- Foot of a warning flag on top of a cleaning robot among shoppers.
- Datum: the top face of a plastic cap, 2.5 thick, with a 6.4 hole. An M6 lock nut, 7 high, goes on from inside. A sensor lies 16 below the datum.
- Above, a rubber sleeve (8 bore, 13 outside) joins the socket to the 8 mm flagpole. The sleeve runs from 7 to 35 above the datum, and the pole's end is at 24.
- When somebody knocks the flag, the sleeve folds at about 1.5 N m. The socket must take that in every direction.
- In plain sight. 2,000 a year.

Everything here is round and on one axis, so I turn it from 6061 bar with the stud in one piece.

The sleeve goes over an 8 mm spigot that ends at 16, leaving 8 mm of free rubber below the pole; this is where the flag folds. At 1.5 N m the spigot sees 1,500 / 50 = 30 MPa, far below the alloy's yield.

A flange 21 across spreads the knock over the plastic cap. About its edge the stud pulls with 1,500 / 10.5 = 143 N, or 9 MPa in its 4.6 neck, besides the nut's tightening. From the flange a cone narrows to 13, the sleeve's own diameter, so the two run into each other.

The M6 stud is 11 long. That covers cap and nut and ends 5 above the sensor. Powder coat covers the visible part, with the thread masked.

CAD program (CadQuery, mm):

```python
"""Flag socket."""

import cadquery as cq

SOCKET_HEIGHT = 35
POLE_D = 8
FLAG_SLEEVE = (POLE_D, 13, 7, SOCKET_HEIGHT)  # bore, outside, foot, top: lets a knocked flag fold over at about 1.5 N m
FLAG_SOCKET = [(0, -11), (2.4, -11), (3, -10.4), (3, -2), (2.3, -2), (2.3, 0), (10.5, 0), (10.5, 2), (FLAG_SLEEVE[1] / 2, FLAG_SLEEVE[2]),
               (POLE_D / 2, FLAG_SLEEVE[2]), (POLE_D / 2, 15), (3, 16), (0, 16)]
outline = FLAG_SOCKET

result = cq.Workplane("XZ").polyline(outline).close().revolve(360, (0, 0, 0), (0, 1, 0))
```
